One of the two crossed levers of a pair of end cutting pincers: jaw, pivot eye and handle. Datum: pivot axis at x = 0, y = 0; joint face at z = 0; this half's arm on +z; handle towards +y.

- **Pivot pin:** journal 8.45 mm across, 6.03 mm long from the joint face to an 11.5 mm head. Play 0.05 to 0.10 mm across, 0.01 to 0.05 mm endways.
- **Mate:** the same blank turned over about y, with its 6 mm arm below z = 0. Its edge lies at x = 0, y = -32, from z = -9.5 to 9.5, and meets this one.
- **Opening stop at 35.5°:** the mate's shoulder, corners (13, 3.7) and (23.8, 5), hollowed to 12 mm radius at the first.
- **Grip:** covers the handle from y = 56. Its three pairs of ribs, 3 mm radius and 8 mm apart, centre on (-20.1, 135), in rows leaning 2° towards -x, and leave 8.4 mm between them.
- **Loads:** 500 N at y = 145; 2,270 N anywhere along the edge; 50,000 times.
- Wet barns; wiped with oil.
- 50,000 a year, plus 50,000 blanks for the mate.

With 100,000 blanks a year, drop forging pays, and it gives a wide jaw on a thin arm without cutting it from thick plate. The pin's journal and its end play fix the arm at 6 mm and the reamed bore at 8.5 mm.

The neck decides the steel. Work at the far end of the edge pulls 12.5 mm off the arm's mid-plane: 2,270 N × 12.5 mm = 28 N·m of twist on top of the bending. I estimate up to 900 MPa, to be tested, so the half is 42CrMo4, quenched and tempered to 40 to 44 HRC. A 9 mm radius in the window's corner and a 3 mm sweep into the jaw's root ease the stress.

The edge is induction hardened to 56 HRC, with 42° bevels on both sides and a 0.15 mm land. The arm's walls have 7° of draft. Only the joint face near the pivot, the jaw's cheeks, crown and bevels, the pin's seat and the bore are cut. The handle's notches are forged in.

The part in FreeCAD (millimetres):

```python
"""Moving half."""

import math

import FreeCAD as App
import Part
from FreeCAD import Vector

arm_t = 6
parting, die_draft = 2.5, 7  # the dies part this far above the joint face
edge_r, joint_edge_r, corner_r = 1.8, 0.8, 1.5  # on the arm's outer face, on its joint face, on the jaw
cheek_stock = 1.5  # forged on and cut off again
boss_r = 10.5
shoulder = [(-23.8, 5, 2.3), (-13, 3.7, 12), (-7.5, -8.8, boss_r)]
neck = [(13, -15.2, 9), (13, -27, 2.5), (25, -25.5, 4), (29.5, -13.5, 11), (16, -4.2, 16)]  # eased in the window's corner
shank = [(7.5, 7.9, boss_r), (-8.2, 17, 10)]
handle_tip = [(-16.7, 159, 12), (-21.2, 168.5, 2.8), (-25.2, 159, 12)]  # inside the grip
arm_outline = shoulder + neck + shank + handle_tip
recess_at, recess_angle = (-17.3, 37), 91
recess_l, recess_w, recess_depth, recess_draft = 35, 7, 0.7, 30
handle = App.Placement(Vector(-20.1, 135, parting), App.Rotation(Vector(0, 0, 1), 2))  # on the handle's centre line, its y along it
notch_r, notch_waist, notch_pitch, notch_pairs = 3, 8.4, 8, 3  # in the handle's edges, for the grip's ribs
jaw_outline = [(-2.5, -35.5, 3), (16, -34.5, 26), (28.5, -25.5, 12), (27.5, -13.2, 4.5),
               (14.5, -13.2, 3), (12.8, -22.5, 5), (-2.5, -26.7, 3)]
cheek_outline = [(-1, -33.9, 2), (13.7, -31.9, 28), (25.4, -24, 8), (25.5, -16.6, 2.8),
                 (19.5, -16.6, 2.2), (18.6, -24.2, 5), (-1, -29.3, 2)]
root_outline = [(10, -13, 1.5), (14.2, -16, 4), (14.2, -25, 2), (25.5, -25, 3), (27.8, -13.8, 9), (13.5, -3.9, 4.5)]
terrace_outline = [(14.7, -13.5, 1.5), (17.7, -15.5, 3.5), (17.7, -24, 2), (24, -24, 2), (26, -14, 6), (17.5, -9, 3)]
cheek_foot = (21, -15)  # where each cheek blends into the face behind it
crown_outline = [(0, -33.5, 0), (15.5, -32.7, 28), (27.5, -25, 11), (29, -5, 0), (0, -5, 0)]  # milled, not belt ground
root_at, root_r, root_fillet = (21.5, -16.5), 8.5, 3  # the joint face sweeps up into the root
edge_y, edge_l = -32, 19
bevel, bevel_l = 42, 14  # on each side of the cutting edge
land = 0.15  # between the bevels, on which the closed edges bear
pivot_d = 8.5
mouth = 0.3  # chamfer at both ends of the bores
far = 400  # size of the cutting tools


def bends(corners):
    """Each corner of an outline, with the directions into it and out of it."""
    found = []
    for before, (x, y, r), after in zip(corners[-1:] + corners[:-1], corners, corners[1:] + corners[:1]):
        u = Vector(x - before[0], y - before[1], 0).normalize()
        v = Vector(after[0] - x, after[1] - y, 0).normalize()
        found.append((x, y, r, u, v))
    return found


def outline(corners, z=0):
    arcs = []
    for x, y, r, u, v in bends(corners):
        corner = Vector(x, y, z)
        half_turn = u.getAngle(v) / 2
        reach = r * math.tan(half_turn)
        middle = corner + (v - u).normalize() * (r / math.cos(half_turn) - r)
        arcs.append((r, corner - u * reach, middle, corner + v * reach))
    edges = []
    for (_, _, _, last), (r, start, middle, end) in zip(arcs, arcs[1:] + arcs[:1]):
        edges.append(Part.LineSegment(last, start).toShape())
        if r:
            edges.append(Part.Arc(start, middle, end).toShape())
    return Part.Wire(edges)


def inset(corners, d):
    """The corners of a counterclockwise outline, moved inward by d."""
    moved = []
    for x, y, r, u, v in bends(corners):
        turn = u.cross(v).z
        step = (v - u) * (d / turn)
        moved.append((x + step.x, y + step.y, r - math.copysign(d, turn)))
    return moved


def loft(*wires):
    return Part.makeLoft(list(wires), True, True)


def end_edges(shape, side):
    """The edges of the top face (side 1) or of the bottom face (side -1)."""
    return max(shape.Faces, key=lambda f: side * f.CenterOfMass.z).Edges


def arm_side(z):
    """The arm from the parting plane to z, narrowing by the draft."""
    d = abs(z - parting) * math.tan(math.radians(die_draft))
    return loft(outline(arm_outline, parting), outline(inset(arm_outline, d), z))


def slot(length, width, z):
    x, r = (length - width) / 2, width / 2
    return Part.Wire([
        Part.LineSegment(Vector(-x, -r, z), Vector(x, -r, z)).toShape(),
        Part.Arc(Vector(x, -r, z), Vector(x + r, 0, z), Vector(x, r, z)).toShape(),
        Part.LineSegment(Vector(x, r, z), Vector(-x, r, z)).toShape(),
        Part.Arc(Vector(-x, r, z), Vector(-x - r, 0, z), Vector(-x, -r, z)).toShape(),
    ])


def notches():
    end_r = notch_r + arm_t * math.tan(math.radians(die_draft))
    notch = Part.makeCone(end_r, notch_r, arm_t, Vector(0, 0, -arm_t)).fuse(Part.makeCone(notch_r, end_r, arm_t))
    placed = []
    for turn in (0, 180):
        edge = App.Placement(Vector(0, 0, 0), App.Rotation(Vector(0, 0, 1), turn))
        for row in range(notch_pairs):
            y = (row - (notch_pairs - 1) / 2) * notch_pitch
            at = App.Placement(Vector(notch_waist / 2 + notch_r, y, 0), App.Rotation())
            tool = notch.copy()
            tool.Placement = handle * edge * at
            placed.append(tool)
    return placed


def forging():
    """A half as it leaves the trimming press, but without the 1 mm of stock on the pin's seat and on the joint face
    near the pivot, which is cut off again."""
    narrowing = 2 * recess_depth * math.tan(math.radians(recess_draft))
    recess = loft(
        slot(recess_l, recess_w, 0),
        slot(recess_l - narrowing, recess_w - narrowing, -recess_depth),
    )
    recess.Placement = App.Placement(Vector(*recess_at, arm_t), App.Rotation(Vector(0, 0, 1), recess_angle))
    outer_side = arm_side(arm_t)
    outer_side = outer_side.makeFillet(edge_r, end_edges(outer_side, 1)).cut(recess)
    joint_side = arm_side(0)
    joint_side = joint_side.makeFillet(joint_edge_r, end_edges(joint_side, -1))

    upper, lower = (
        loft(outline(jaw_outline, parting), outline(cheek_outline, side * (edge_l / 2 + cheek_stock)))
        for side in (1, -1)
    )
    jaw = upper.fuse(lower)
    jaw = jaw.makeFillet(corner_r, end_edges(jaw, 1) + end_edges(jaw, -1))

    root = loft(outline(root_outline), outline(terrace_outline, -arm_t))
    root = root.makeFillet(corner_r, end_edges(root, -1))

    blank = jaw
    for side, foot in ((-1, root), (1, outer_side)):
        blank = blank.fuse(foot)
        point = Part.Vertex(*cheek_foot, side * arm_t)
        blend = min(blank.Edges, key=lambda e: e.distToShape(point)[0])
        blank = blank.makeFillet(corner_r, [blend])
    return blank.fuse(joint_side).cut(notches())


def half(bore):
    """The forging with its joint face, cheeks, crown, bevels and bore cut."""
    root_x, root_y = root_at
    joint_cut = Part.makeBox(far, far, edge_l, Vector(root_x - far, root_y, -edge_l)).cut(
        Part.makeCylinder(root_r, edge_l, Vector(root_x, root_y, -edge_l))
    )
    joint_cut = joint_cut.makeFillet(
        root_fillet, [e for e in end_edges(joint_cut, 1) if isinstance(e.Curve, Part.Circle)]
    )
    crown = Part.Face(outline(crown_outline, -edge_l)).extrude(Vector(0, 0, 2 * edge_l))
    crown_cut = Part.makeBox(far, far, 2 * edge_l, Vector(-far / 2, root_y - far, -edge_l)).cut(crown)
    part = (
        forging()
        .cut(joint_cut)
        .common(Part.makeBox(far, far, edge_l, Vector(-far / 2, -far / 2, -edge_l / 2)))
        .cut(crown_cut)
    )
    for side in (1, -1):
        part = part.cut(
            Part.makeBox(2 * bevel_l, bevel_l / 2, 2 * edge_l, Vector(-bevel_l, (side - 1) * bevel_l / 4, -edge_l))
            .rotated(Vector(0, 0, 0), Vector(0, 0, 1), side * bevel)
            .translated(Vector(0, edge_y + side * land / 2, 0))
        )
    part = part.cut(Part.makeCylinder(bore / 2, 2 * edge_l, Vector(0, 0, -edge_l)))
    mouth_r = bore / 2 + mouth
    for z, inward in ((arm_t, -1), (0, 1)):
        part = part.cut(Part.makeCone(mouth_r, 0, mouth_r, Vector(0, 0, z), Vector(0, 0, inward)))
    return part.removeSplitter()


result = half(pivot_d)
Part.show(result)
```
